Two motors in a robot's forearm each drive a toothed belt. Both should use the same pulley.

Distances are from the motor's flange:
- Shaft: 19 mm, with a shoulder at 5 mm and its end at 35 mm. It has a 6 mm key, 22 mm long, and an M6 thread in its end.
- Belts: HTD 5M, 12 mm wide, running between 29 and 41 mm.
- One belt is 580 mm long, at 210 mm centres, to a 32-tooth pulley. The other is 940 mm long, at 380 mm centres, to a 40-tooth pulley.
- The driven pulleys have no side flanges, so this one must guide the belt. Separate flange discs have a 31 mm bore and three M3 clearance holes on a 39 mm circle.
- Torque up to 5 N m, reversing; speed up to 6000 rpm.
- 600 a year.

The belts settle the tooth count. At 210 mm centres, 580 − 420 = 160 mm of belt lies round two equal pulleys, which is 32 teeth. The longer belt gives the same answer.

The belt runs partly beyond the shaft's end, so the pulley is a 30 mm hub with a 14 mm toothed rim at its outer end. The hub sits on the shaft's shoulder. The bore ends 1 mm past the shaft, at the floor of a 26 mm recess, where a washer and end screw clamp the pulley against the shoulder.

Three M3 threads go right through the rim and take the flange discs on both sides. One lies opposite the keyway and the others 60 degrees from it.

The key presses on the hub with 5 / 0.0095 = 530 N, or about 13 MPa, which is little for 7075. Aluminium also keeps the inertia low. It is turned, the grooves are milled and the keyway broached, and anodising protects the teeth from wear.

The part in CadQuery (millimetres):

```python
"""Motor pulley. z runs outward along the shaft; the motor's flange is at z = 57."""

import math
import cadquery as cq

LEAD = 0.5  # chamfer of turned edges
SHAFT_STEP, END_GAP = 5, 1  # a motor shaft's shoulder, from the flange; a hub stands this far over its shaft's end
STUB_D = 19
STUB_LENGTH = 15
LEDGE_Y = 57
PULLEY_TEETH = 32
BELT_PITCH = 5
PULLEY_WIDTH = 14
PULLEY_Y = 99
CROSS_END = 77
PITCH_LINE = 0.57
PULLEY_HUB = 30
PULLEY_RECESS = 26
RIM_PCD = 39
RIM_THREAD = 3
GROOVE_R, GROOVE_DEPTH, GROOVE_TIP = 1.65, 2.2, 0.5  # root radius, depth and tip radius of an HTD 5M pulley
KEY = {5: (5, 3, 2.3), 6: (6, 3.5, 2.8), 8: (7, 4, 3.3), 10: (8, 5, 3.3)}  # DIN 6885, by width: height, depth in the shaft and in the hub
KEY_WIDTH = 6


def pulley_d(teeth):
    return round(teeth * BELT_PITCH / math.pi - 2 * PITCH_LINE, 1)


START = LEDGE_Y + SHAFT_STEP
TEETH_Y = PULLEY_Y - PULLEY_WIDTH
WASHER_Y = CROSS_END + STUB_LENGTH + END_GAP


def turned_blank():
    """The body of revolution, with its edges chamfered."""
    hub, rim = PULLEY_HUB / 2, pulley_d(PULLEY_TEETH) / 2
    bore, recess = STUB_D / 2, PULLEY_RECESS / 2
    outside = [
        (hub - LEAD, START), (hub, START + LEAD), (hub, TEETH_Y),
        (rim - LEAD, TEETH_Y), (rim, TEETH_Y + LEAD), (rim, PULLEY_Y - LEAD), (rim - LEAD, PULLEY_Y),
    ]
    inside = [
        (recess + LEAD, PULLEY_Y), (recess, PULLEY_Y - LEAD), (recess, WASHER_Y),
        (bore + LEAD, WASHER_Y), (bore, WASHER_Y - LEAD), (bore, START + LEAD), (bore + LEAD, START),
    ]
    return cq.Workplane("XZ").polyline(outside + inside).close().revolve(360, (0, 0, 0), (0, 1, 0))


def toothed_disc(count):
    rim = pulley_d(count) / 2
    base = cq.Workplane("XY", origin=(0, 0, TEETH_Y))
    grooves = base.polarArray(rim - GROOVE_DEPTH + GROOVE_R, 0, 360, count).circle(GROOVE_R).extrude(PULLEY_WIDTH)
    return base.circle(rim).extrude(PULLEY_WIDTH).cut(grooves).edges("|Z").fillet(GROOVE_TIP)


# everything around the teeth
tooth_spaces = (
    cq.Workplane("XY", origin=(0, 0, TEETH_Y))
    .circle(pulley_d(PULLEY_TEETH))
    .extrude(PULLEY_WIDTH)
    .cut(toothed_disc(PULLEY_TEETH))
)

keyway = cq.Workplane("XY", origin=(0, 0, START)).box(
    STUB_D / 2 + KEY[KEY_WIDTH][2], KEY_WIDTH, WASHER_Y - START, centered=(False, True, False)
)

rim_holes = (
    cq.Workplane("XY", origin=(0, 0, TEETH_Y))
    .polarArray(RIM_PCD / 2, 60, 360, 3)
    .circle(RIM_THREAD / 2)
    .extrude(PULLEY_WIDTH)
)

result = turned_blank().cut(tooth_spaces).cut(keyway).cut(rim_holes)
```
